- Keeps a cable bundle from touching a fast hollow shaft at the foot of a robot's turning column.
- It is fixed to the column's foot, whose upper face is z = 0. The foot has a 26.2 mm bore, and two M4 threads opposite each other on a 36 mm circle.
- Below, on the same axis, the hollow shaft turns at up to 2,000 rpm. Its bore is 29 mm. A pulley on its lower end narrows to 28 mm and ends at z -74.
- The bundle is 15 mm thick and twists slowly as the column turns 165° each way. It must not chafe or catch an edge.
- Cleanroom, no lubricant. 40 a year.

Three diameters bound the tube: the 15 mm bundle inside, and outside it the foot's 26.2 mm bore and the 28 mm pulley. The foot's bore is the tighter. I make the tube 26 mm outside and 21 mm inside. That leaves 0.1 mm to the foot, which centres the tube, 1 mm to the pulley, 1.5 mm to the shaft, and 3 mm round the bundle for its twist.

The tube hangs 84 mm down, so it ends 10 mm past the pulley, and the cables leave it clear of anything that spins fast. A flange 46 mm wide and 4 mm thick rests on the foot and takes the two screws.

Acetal slides well on cable sheaths without grease, and it is stiff enough for a 2.5 mm wall at this length. At 40 a year it is turned and bored from rod; a mould would not pay. The ends of the bore are chamfered by 0.5 mm, so the cables meet no sharp edge.

The part in build123d (millimetres):

```python
"""Cable guard. Keeps the harness off the turn reducer's fast hollow shaft."""

import math
from build123d import *

CLEAR = {2: 2.4, 3: 3.4, 4: 4.5, 5: 5.5, 6: 6.6, 8: 9}  # ISO 273, medium
LEAD_IN = 0.5
TUBE_D = 25
TUBE_FLANGE = 46
TUBE_PCD = 36
GUARD_BORE, GUARD_L, GUARD_FLANGE_T = 21, 84, 4
FACES = {"+Z": (0, 0, 1), "-Z": (0, 0, -1), "+Y": (0, 1, 0), "-Y": (0, -1, 0), "+X": (1, 0, 0), "-X": (-1, 0, 0)}
DOWNWARD = (Align.CENTER, Align.CENTER, Align.MAX)
CENTRE = [(0, 0)]


def on(face, at, spots=CENTRE):
    """Places on a face, z pointing out of it. Spots are (x, y), (x, z) or (y, z)."""
    point = {"Z": lambda u, v: (u, v, at), "Y": lambda u, v: (u, at, v), "X": lambda u, v: (at, u, v)}[face[1]]
    return [Location(Plane(point(*s), x_dir=(0, 1, 0) if face[1] == "X" else (1, 0, 0), z_dir=FACES[face])) for s in spots]


def polar(r, angle, centre=(0, 0)):
    return centre[0] + r * math.cos(math.radians(angle)), centre[1] + r * math.sin(math.radians(angle))


def circle_of(pcd, count, start=0, centre=(0, 0)):
    return [polar(pcd / 2, start + 360 * k / count, centre) for k in range(count)]


def corners(sketch, spots):
    """The sketch's vertices nearest to the spots."""
    return [sketch.vertices().sort_by_distance(s)[0] for s in spots]


def bore(places, d, depth, lead=0):
    with Locations(*places):
        Cylinder(d / 2, depth, align=DOWNWARD, mode=Mode.SUBTRACT)
        if lead:
            Cone(d / 2, d / 2 + lead, lead, align=DOWNWARD, mode=Mode.SUBTRACT)


def turned(profile, lead=LEAD_IN):
    """Revolves (diameter, z) corners about z, with a lead-in chamfer on every outside edge."""
    points = [(d / 2, z) for d, z in profile]
    sense = sum(a[0] * b[1] - b[0] * a[1] for a, b in zip(points, points[1:] + points[:1]))
    with BuildSketch() as section:
        Polygon(*(points if sense > 0 else points[::-1]), align=None)
        outside = [b for a, b, c in zip(points[-1:] + points, points, points[1:] + points[:1])
                   if b[0] and sense * ((b[0] - a[0]) * (c[1] - b[1]) - (b[1] - a[1]) * (c[0] - b[0])) > 0
                   and min(math.dist(a, b), math.dist(b, c)) > 2 * lead]
        if lead and outside:
            chamfer(corners(section, outside), lead)
    revolve(Plane.XZ * section.sketch, Axis.Z)


TUBE_RING = circle_of(TUBE_PCD, 4, 45)

with BuildPart() as guard:
    turned([(GUARD_BORE, -GUARD_L), (TUBE_D + 1, -GUARD_L), (TUBE_D + 1, 0), (TUBE_FLANGE, 0), (TUBE_FLANGE, GUARD_FLANGE_T), (GUARD_BORE, GUARD_FLANGE_T)])
    bore(on("+Z", GUARD_FLANGE_T, TUBE_RING[::2]), CLEAR[4], GUARD_FLANGE_T)

result = guard.part
```
